- A battery of 41 kg stands in the side bay of a barn robot. This part gives its inner side a firm place to lean on.
- Measure from the bay floor's top and from the face of the floor's turned-up inner edge, which is 77 mm high with an inside bend radius of 12 mm.
- Battery: 345 mm long, vertical corners rounded 8 mm, underside 3 mm above the floor, inner side 10 mm from the turned-up edge.
- On the far side a foam pad, 120 mm long and centred 52 mm above the floor, presses the battery this way.
- Knocks: up to 1 g sideways, so 0.4 kN.
- The bay is damp, and acid or slurry may reach it.
- The battery is lowered in from above.
- Yearly need: 100.

A strip is enough here: 10 mm wide to fill the gap, 8 mm thick and 300 mm long. It is laser-cut from the same 8 mm S235 as the bay floor, welded to the turned-up edge and galvanised with the frame.

Its underside is 52 mm above the floor, level with the middle of the foam pad. The pad therefore presses the battery straight against it and doesn't tip it. At that height it also lies well above the bend, on flat steel, with 17 mm left above it for a weld.

The length stops 22.5 mm short of each end of the battery, so it bears on the flat side and not on the rounded corners. A knock of 0.4 kN on 300 × 8 mm presses the plastic case with only 0.17 MPa.

CAD program (CadQuery, mm):

```python
"""Battery stop. A ledge, welded to the deck's upturn beside a battery.

x counts from the upturn's face toward the battery, y from the ledge's middle, and z from its underside, 52 above the bay floor's top.
"""

import cadquery as cq

FRAME_X = 680
DECK_T = 8
TANK_X = 470
TANK_T = 5
UPTURN_X = TANK_X + TANK_T + DECK_T
PAD_SET = 15
BATTERY = (172, 345, 280)
BATTERY_AT = (FRAME_X - PAD_SET - BATTERY[0] / 2, 1856)  # the battery's middle, in the robot's x and y

result = cq.Workplane("XY").box(
    BATTERY_AT[0] - BATTERY[0] / 2 - UPTURN_X,
    BATTERY[1] - 45,
    DECK_T,
    centered=(False, True, False),
)
```
